Design the body of an RJ45 socket. Datum: plug axis at the front face; y up, z inward, in mm.
- Plug, IEC 60603-7: mouth 11.9 × 6.8; latch slots 6.3 and 4.06 wide; catches end at z 2.4; body stops at 8.9, nose at 11.4.
- Contact insert, fitted from behind: 10.4 × 4.4, centred at y 7.76, z 16 to 23. Snap barb on top, 2.4 wide, 0.55 high, z 18.5 to 20.5.
- Its eight 0.5 wires, pitch 1.02, reach forward to z 2.05 and up to y 9.3. Their free legs slope down inward at 20 degrees through y 2.2 at z 8, and need preloading and spacing.
- Board at z 23, 1.6 thick, holes 1.8 at (±5, -8.1); wave soldered.
- Bezel: back face at z 2, opening 19.2 high, ribs 21.2 apart, both centred at y 1.
- Neighbouring sockets every 14.4.
- 75 N pull on the plug. V-0. 600,000 a year.

Solder heat and thin walls point to PBT-GF30 V0. At a 14.4 mm pitch the body is 14.2 mm wide, which leaves walls of about 1 mm beside the plug.

The pull ends on two catches, 2.4 mm thick. Their roots see 75 / (2 × 2.2 × 2.4) = 7 MPa in shear. From there it goes through the step between the 21 mm body and the 19 mm face, which laps the bezel by 0.9 mm on each side.

The room behind the catches is open to the rear, so cores from both ends form the cavity. One slide cuts the roof, where two slits free a tab 12 mm long. The barb lifts it by 0.5 mm, at about 1.1 % strain, and snaps into its window.

A sloping comb with 0.6 mm slots holds the spring legs under preload, and its pointed teeth keep lifted tips apart. Two 1.9 mm pegs press into the 1.8 mm holes and hold the jack for soldering.

The part in CadQuery (millimetres):

```python
"""Jack housing. One RJ45 socket, pegged to the board and trapped by the bezel"""

from math import cos, radians, sin, tan
import cadquery as cq

DRAFT, ROOT_R = 0.6, 0.5
SIDES = (-1, 1)
PLATE_Z = 3
STANDOFF_L = 20
BEZEL_T = 2
BOARD_Z = PLATE_Z + STANDOFF_L
MOUTH_W, MOUTH_H, LATCH_W, NECK_W, CATCH_Z, PIN_PITCH = 11.9, 6.8, 6.3, 4.06, 2.4, 1.02
LATCH_Y, NECK_Y, STOP_Z, NOSE_Z, PIN_ROOM_W = -5, -7.2, 8.9, 11.4, 8.6
JACK_W, JACK_H, JACK_Y, FACE_H, FACE_T, JACK_WALL = 14.2, 21, 1, 19, 1.6, 1.2  # the housing's middle lies JACK_Y above the mouth's
END_WALL_Y, HOLLOW_W, HOLLOW_Y = 3, 11.4, -6.8
COMB_SLOT, COMB_H, COMB_LEAD, COMB_LAND = 0.6, 1.15, 0.25, 0.1
PEG_D, PEG_L, PEG_X, PEG_Y, PEG_LEAD = 1.9, 1.5, 5, -8.1, 0.3
INSERT_W, INSERT_T, INSERT_Z, INSERT_PLAY = 10.4, 4.4, 16, 0.05
BARB_W = 2.4
BARB_L = 2
BARB_Z = 20.5
BARB_PLAY = 0.1
TAB_W = 5
TAB_Z = 11
TAB_SLIT = 1
COMB_Z = NOSE_Z + JACK_WALL
WIRE = 0.5
HAIRPIN_Z = 2.3
LEG_ANGLE = 20
LEG_Y = 2.2
LEG_Z = 8
ODD_R, EVEN_R = 1.3, 2.8  # the rows stand so far apart that they cancel the legs' inductive crosstalk


def spaced(count, pitch):
    return [(i - (count - 1) / 2) * pitch for i in range(count)]


def mirrored(half):
    return half + [(-x, *rest) for x, *rest in half[::-1]]


def leg_y(z):
    """The height of the middle of a jack spring's free leg."""
    return LEG_Y - (z - LEG_Z) * tan(radians(LEG_ANGLE))


def leg_start(radius):
    """The z at which a jack spring's hairpin ends in its free leg."""
    return HAIRPIN_Z + radius * (1 - sin(radians(LEG_ANGLE)))


ROWS = {radius: leg_y(leg_start(radius)) + radius * (1 + cos(radians(LEG_ANGLE))) for radius in (ODD_R, EVEN_R)}
INSERT_Y = sum(ROWS.values()) / 2
PINS = {n: (x, ROWS[ODD_R if n % 2 else EVEN_R]) for n, x in enumerate(spaced(8, PIN_PITCH)[::-1], 1)}
PEG_PLACES = [(side * PEG_X, PEG_Y) for side in SIDES]


def ease(depth):
    """How much wider a drafted pocket is at its mouth than at its floor."""
    return 2 * depth * tan(radians(DRAFT))


def drafted_block(width, height, depth, y=0, z=0):
    """A block that narrows from its base at z."""
    return cq.Workplane("XY", origin=(0, y, z)).rect(width, height).extrude(depth, taper=DRAFT)


def housing_block(height, depth):
    """A drafted block with rounded corners, from the bezel's rear face."""
    outline = cq.Sketch().rect(JACK_W, height).vertices().fillet(ROOT_R)
    return cq.Workplane("XY", origin=(0, JACK_Y, BEZEL_T)).placeSketch(outline).extrude(depth, taper=DRAFT)


def plug_room():
    """The RJ45 cavity, of the standard's size at the plug's stop: mouth, latch slots and room for the plug's nose"""
    height = MOUTH_H + ease(STOP_Z)
    room = drafted_block(MOUTH_W + ease(STOP_Z), height, STOP_Z).union(drafted_block(PIN_ROOM_W, height, NOSE_Z))
    for width, y in ((LATCH_W, LATCH_Y), (NECK_W, NECK_Y)):
        room = room.union(
            cq.Workplane("XY", origin=(0, y, 0)).box(width, -y, CATCH_Z, centered=(True, False, False))
        )
    return room


def tab_cuts():
    """Two slits free a tab in the housing's roof, and the insert's barb snaps into its window"""
    return (
        cq.Workplane("XZ", origin=(0, INSERT_Y + INSERT_T / 2, 0))
        .pushPoints([(side * (TAB_W + TAB_SLIT) / 2, (TAB_Z + BOARD_Z) / 2) for side in SIDES])
        .rect(TAB_SLIT, BOARD_Z - TAB_Z)
        .pushPoints([(0, BARB_Z - BARB_L / 2)])
        .rect(BARB_W + 2 * BARB_PLAY, BARB_L + 2 * BARB_PLAY)
        .extrude(-2 * JACK_WALL)
    )


slot_y, roof_y = (INSERT_Y + side * (INSERT_T / 2 + INSERT_PLAY) for side in SIDES)
slope = radians(LEG_ANGLE)
jack = housing_block(FACE_H, -BEZEL_T).union(housing_block(JACK_H, BOARD_Z - BEZEL_T))
jack = jack.cut(plug_room())

# open to the rear: room behind the catches, room for the springs, the insert's slot, the hollow back
for width, y0, y1, z in (
    (LATCH_W, NECK_Y, -END_WALL_Y, CATCH_Z),
    (PIN_ROOM_W, END_WALL_Y, roof_y - ease(INSERT_Z - FACE_T) / 2, FACE_T),
    (INSERT_W + 2 * INSERT_PLAY, slot_y, roof_y, INSERT_Z),
    (HOLLOW_W, HOLLOW_Y, slot_y - JACK_WALL, COMB_Z),
):
    play = ease(BOARD_Z - z)
    jack = jack.cut(drafted_block(width + play, y1 - y0 + play, z - BOARD_Z, y=(y0 + y1) / 2, z=BOARD_Z))
jack = jack.cut(tab_cuts())

# a comb slopes with the springs' legs and preloads them; its pointed teeth keep the lifted tips apart
gap = mirrored([(-(PIN_PITCH - COMB_LAND) / 2, COMB_H), (-COMB_SLOT / 2, COMB_H - COMB_LEAD), (-COMB_SLOT / 2, 0)])
comb = (
    cq.Workplane("XY", origin=(0, leg_y(COMB_Z) - WIRE / 2 / cos(slope), COMB_Z))
    .polyline(
        [(x + dx, y) for x in spaced(len(PINS), PIN_PITCH) for dx, y in gap]
        + [
            (PIN_ROOM_W / 2, COMB_H),
            (PIN_ROOM_W / 2, END_WALL_Y),
            (-PIN_ROOM_W / 2, END_WALL_Y),
            (-PIN_ROOM_W / 2, COMB_H),
        ]
    )
    .close()
)
comb_cut = cq.Solid.extrudeLinear(comb.val(), [], cq.Vector(0, JACK_WALL * tan(slope), -JACK_WALL))
jack = jack.cut(cq.Workplane(obj=comb_cut))

# press pegs
pegs = cq.Workplane("XY", origin=(0, 0, BOARD_Z)).pushPoints(PEG_PLACES).circle(PEG_D / 2).extrude(PEG_L)
jack = jack.union(pegs).faces(">Z").edges().chamfer(PEG_LEAD)

result = jack
```
